A hand brace stands on its rest on two studs. One sliding piece must lock both and let go at a push. Datum: midway between the studs, x through both, y away from the push button.

- Studs at x = ±32 mm, 8 mm across, with a neck 4.5 mm across and 2 mm high. Below the neck a ramp falls outward at 12 degrees.
- A spring holds the piece locked; the button moves it 2.6 mm toward +y.
- The button takes two 2.2 mm tapping screws at (±7, -35), from below. Their heads, 4.2 mm across and 1.8 mm high, travel in pockets in the floor under the slide, 8 mm across and 2.4 mm deep.
- The slide's room is 1.8 mm high. Fixed screws, 2.9 mm across, cross its level at (±15.3, -25) and (±15.3, 11).
- The patient may pull up with 50 N.
- It is wiped with disinfectant.
- 150 a year.

Everything this piece does lies in one plane, so it is a flat laser-cut plate. Stainless 304, 1.5 mm thick, fits the 1.8 mm room and takes the studs' narrow contact and the disinfectant.

Each stud gets a 9.4 mm hole, set 2.3 mm toward the button. Locked, the hole's far edge lies 2.4 mm from the stud's axis: 0.15 mm clear of the neck and 1.6 mm under the stud's 4 mm radius. Pushed 2.6 mm, the hole is only 0.3 mm off centre, and the stud passes with 0.4 mm to spare.

The lower edge of the hole rides on the stud's ramp, so the spring also draws the brace down and takes up play.

The outline is a T. A 24 mm stem runs to the button between the fixed screws, and a 78 mm bar reaches both studs; its far edge stops at y = 5, so it clears the other screws when pushed. There is a 44 x 9 mm window between the holes.

CAD program (CadQuery, mm):

```python
"""Dock catch."""

import cadquery as cq

STUD_PITCH = 64
CATCH_T = 1.5
CATCH_HOLE = 9.4
CATCH_OFFSET = 2.3
BUTTON_Y, BUTTON_SCREW = -35, 7
CATCH_WINDOW = (44, 9)


def catch_outline():
    """The corners of the dock's catch."""
    half = [(12, BUTTON_Y - 5), (12, -12), (39, -12), (39, 5)]
    return [*half, *[(-x, y) for x, y in half[::-1]]]


def make_dock_catch():
    return (
        cq.Workplane("XY")
        .polyline(catch_outline())
        .close()
        .extrude(CATCH_T)
        .edges("|Z")
        .edges("not (<X or >X)")
        .fillet(2)
        .edges("|Z")
        .edges("<X or >X")
        .fillet(3)
        .faces(">Z")
        .workplane(origin=(0, 0, 0))
        .pushPoints([(x, -CATCH_OFFSET) for x in (STUD_PITCH / 2, -STUD_PITCH / 2)])
        .hole(CATCH_HOLE)
        .pushPoints([(x, BUTTON_Y) for x in (BUTTON_SCREW, -BUTTON_SCREW)])
        .hole(2 * 1.25)
        .pushPoints([(0, -CATCH_OFFSET)])
        .slot2D(*CATCH_WINDOW)
        .cutThruAll()
    )


result = make_dock_catch()
```
